The tail of a toy bull stands in the middle plane and is pressed by hand into a mortise of 4.92 x 2.42 mm. The mortise goes through a 2.5 mm plate that slopes 35 degrees down to the rear. From the mortise's outer face, the rear axle with pieces of 9.5 mm radius swings as far as 43 mm behind and 58 mm below, and the tail must stay clear of it. It may reach 85 mm behind the mortise. Children will pick the toy up by it, about 0.8 N. Annual need: 50,000.

A tail seen from the side is a flat shape, so it is laser-cut from 2.5 mm plywood, with its tenon in one piece.

The tenon is 5 mm wide and 5 mm long, twice the plate's thickness. It passes right through, so even in a slack mortise the tail's own weight jams it. A 7 mm root gives a small shoulder that sets the depth, and the tenon's end is chamfered 0.3 mm.

Lifted by the tip, 63 mm out, the tenon bends under 0.8 x 63 = 50 N·mm. On a section 2.5 x 5 mm that is about 5 MPa, which plywood bears easily. Behind the root the tail narrows to about 4 mm before it widens into the tuft. The tuft stays some 14 mm clear of the pieces on the rear axle.

The model, in build123d:

```python
"""Tail, seen from the side: x points to the rear and y up.

RUMP_AT and TAIL_OUTLINE are measured from the floor under the bull's front axle. In this view the finished part has its origin in the middle of the mortise's outer face; its sheet lies from z = 0 to SHEET.
"""

import math
from build123d import *

def polar(length, angle, start=(0, 0)):
    return start[0] + length * math.cos(math.radians(angle)), start[1] + length * math.sin(math.radians(angle))


def offset_from(start, place):
    return place[0] - start[0], place[1] - start[1]


SHEET = 2.5  # bought as 2.4 to 2.6, and set to each batch as measured, so that the mortise follows it
RUMP_AT = (76, 95)
RUMP_ANGLE = -35
TAB = 5  # width of the tenon
TAB_LEAD_IN = 0.3
TENON_LENGTH = 2 * SHEET  # right through the plate, so that the tail jams under its own weight even in a slack mortise
TAIL_ROOT, TAIL_ROOT_WIDTH = polar(SHEET / 2, RUMP_ANGLE + 90, RUMP_AT), 7
TAIL_OUTLINE = {
    "top": [polar(-TAIL_ROOT_WIDTH / 2, RUMP_ANGLE, TAIL_ROOT), (80, 100.7), (88.5, 102.3), (97, 101.3), (105, 98), (113, 92.7), (119, 87), (123.4, 82)],
    "top of the tuft": [(123.4, 82), (130, 77.2), (135.6, 71), (139.2, 64), (139.9, 59), (139.4, 55.4)],
    "under the tuft": [(139.4, 55.4), (134, 56.7), (128.5, 60.7), (123.4, 67.5), (119.2, 76)],
    "underside": [(119.2, 76), (117.2, 81.5), (113, 87.3), (106, 92.4), (98, 95.2), (90, 95.7), (84, 95), polar(TAIL_ROOT_WIDTH / 2, RUMP_ANGLE, TAIL_ROOT)],
}


def face_within(runs):
    """A face bounded by the runs, closed by a straight line if they don't meet."""
    runs = list(runs.values())
    with BuildSketch() as sketch:
        with BuildLine():
            for run in runs:
                Spline(*run) if len(run) > 2 else Line(*run)
            if runs[-1][-1] != runs[0][0]:
                Line(runs[-1][-1], runs[0][0])
        make_face()
    face = sketch.face()
    return face if face.normal_at().Z > 0 else -face


outline = face_within({name: [offset_from(TAIL_ROOT, point) for point in run] for name, run in TAIL_OUTLINE.items()})
with BuildPart() as tail:
    with BuildSketch() as sketch:
        Rectangle(TAB, TENON_LENGTH, rotation=RUMP_ANGLE, align=(Align.CENTER, Align.MAX))
        chamfer(sketch.vertices().sort_by(Axis.X)[:1] + sketch.vertices().sort_by(Axis.Y)[:1], TAB_LEAD_IN)
        add(outline)
    extrude(amount=SHEET)

result = tail.part
```
